Please design the cushion for the upper chest on a patient transfer robot. The person leans his breastbone and the front of his shoulders on it while he is lifted and carried.

It lies on a flat metal plate. Heights are from the chest hinge. The plate narrows from 274 mm wide at 20 mm to 256 mm at its top, at 152 mm, with rounded top corners that must not be felt. Below, another pad ends at 18 mm; it stands 40 mm proud of the plate. Padded underarm supports leave 155 mm to each side of the centre line.

With the support tilted 57°, a 90 kg person could put 740 N on this cushion alone. It is wiped with disinfectant after every patient, so there should be no seams. Twenty a year.

Self-skinning polyurethane foam comes out of the mould with a closed, washable surface, so there is no cover to sew. A simple mould is enough for 20 a year.

The cushion is about 276 mm wide and runs from 20 to 160 mm above the hinge. It overhangs the plate by about 4 mm at mid-height and 8 mm at the top, so the metal corners lie behind foam. Spread over that face, 740 N is about 19 kPa.

At its fullest it is about 60 mm thick, which brings it out past the pad below to meet the breastbone. It thins toward the top, below the throat, and is slightly hollow across the middle. The front edge is rounded 10 mm. The back is flat, and the sides lean in toward the front so that the mould lets go.

The model, in CadQuery:

```python
"""Chest bolster."""

import math
import cadquery as cq

BOLSTER, BOLSTER_Z = [(0, 44), (45, 58), (85, 64), (125, 56), (155, 32), (180, 6)], (20, 160)  # up, thickness
PAD_HALF = 138


def blended(net, count):
    """Evenly spaced samples of the cubic B-spline over a list of control tuples; it starts and ends on the end ones."""
    net = [[2 * a - b for a, b in zip(*net[:2])], *net, [2 * b - a for a, b in zip(*net[-2:])]]
    out = []
    for i in range(count):
        s = i * (len(net) - 3) / (count - 1)
        k = min(int(s), len(net) - 4)
        t = s - k
        weights = ((1 - t) ** 3 / 6, (3 * t ** 3 - 6 * t * t + 4) / 6, (-3 * t ** 3 + 3 * t * t + 3 * t + 1) / 6, t ** 3 / 6)
        out.append([sum(w * v for w, v in zip(weights, column)) for column in zip(*net[k:k + 4])])
    return out


def flank(rows):
    """The solid behind a smooth front face, lofted through rows of (z, [(x, thickness), ...])."""
    across = 3 * len(rows[0][1]) - 2
    levels = blended([[z, *(v for p in blended(points, across) for v in p)] for z, points in rows], 3 * len(rows) - 2)
    grid = [[cq.Vector(x, -w, row[0]) for x, w in zip(row[1::2], row[2::2])] for row in levels]
    middle = grid[len(grid) // 2]
    knots = [sum((b - a).Length for a, b in zip(middle[:k], middle[1:k + 1])) for k in range(across)]
    sections = []
    for points in grid:
        first, last = points[0], points[-1]
        back = [last, cq.Vector(last.x, 80, last.z), cq.Vector(first.x, 80, first.z), first]
        sections.append(cq.Wire.assembleEdges([
            cq.Edge.makeSpline(points, parameters=knots),
            *(cq.Edge.makeLine(a, b) for a, b in zip(back, back[1:])),
        ]))
    return cq.Workplane(obj=cq.Solid.makeLoft(sections))


def rim(corners, depth):
    """The drafted solid inside a closed flowing outline, from just behind the flat back (y = 0) forward to depth, toward -Y."""
    net = []
    for before, here, after in zip(corners[-1:] + corners[:-1], corners, corners[1:] + corners[:1]):
        toward = lambda other: [h + (o - h) * here[2] / math.dist(here[:2], other[:2]) for h, o in zip(here, other)]
        net += [toward(before), here, toward(after)] if here[2] else [here]
    ring = blended(net[-2:] + net + net[:3], 3 * (len(net) + 4) + 1)[6:-7]
    line = [cq.Vector(p[0], 0, p[1]) for p in ring]
    steps = [b - a for a, b in zip(line, line[1:] + line[:1])]
    knots = [sum(s.Length for s in steps[:k]) for k in range(len(steps) + 1)]
    inward = [
        (a.normalized() * b.Length + b.normalized() * a.Length).normalized().cross(cq.Vector(0, 1, 0))
        for a, b in zip(steps[-1:] + steps, steps)
    ]
    ends = [[p + n * (q[3] * -y / depth) + cq.Vector(0, y, 0) for p, n, q in zip(line, inward, ring)] for y in (8, -depth)]
    wires = [cq.Wire.assembleEdges([cq.Edge.makeSpline(points, periodic=True, parameters=knots)]) for points in ends]
    return cq.Workplane(obj=cq.Solid.makeLoft(wires, True))


def pillow(rows, corners, depth, edge):
    """The cushion's body before its back is cut flat: its front face within its rim, rounded where the two meet."""
    return flank(rows).intersect(rim(corners, depth)).faces("<Y").edges().fillet(edge)


def cushion(rows, corners, edge):
    """A sculpted foam cushion with its flat back on the XZ plane."""
    behind = cq.Workplane("XY").box(400, 100, 400, centered=(True, False, True))
    return pillow(rows, corners, 80, edge).cut(behind)


rows = [(v, [(k * (PAD_HALF + 10) / 2, t * f) for k, f in zip(range(-2, 3), (1, 1, 0.92, 1, 1))]) for v, t in BOLSTER]

result = cushion(rows, [(-PAD_HALF, BOLSTER_Z[0], 40, 5), (PAD_HALF, BOLSTER_Z[0], 40, 5), (PAD_HALF - 4, BOLSTER_Z[1], 46, 5), (4 - PAD_HALF, BOLSTER_Z[1], 46, 5)], 10)
```
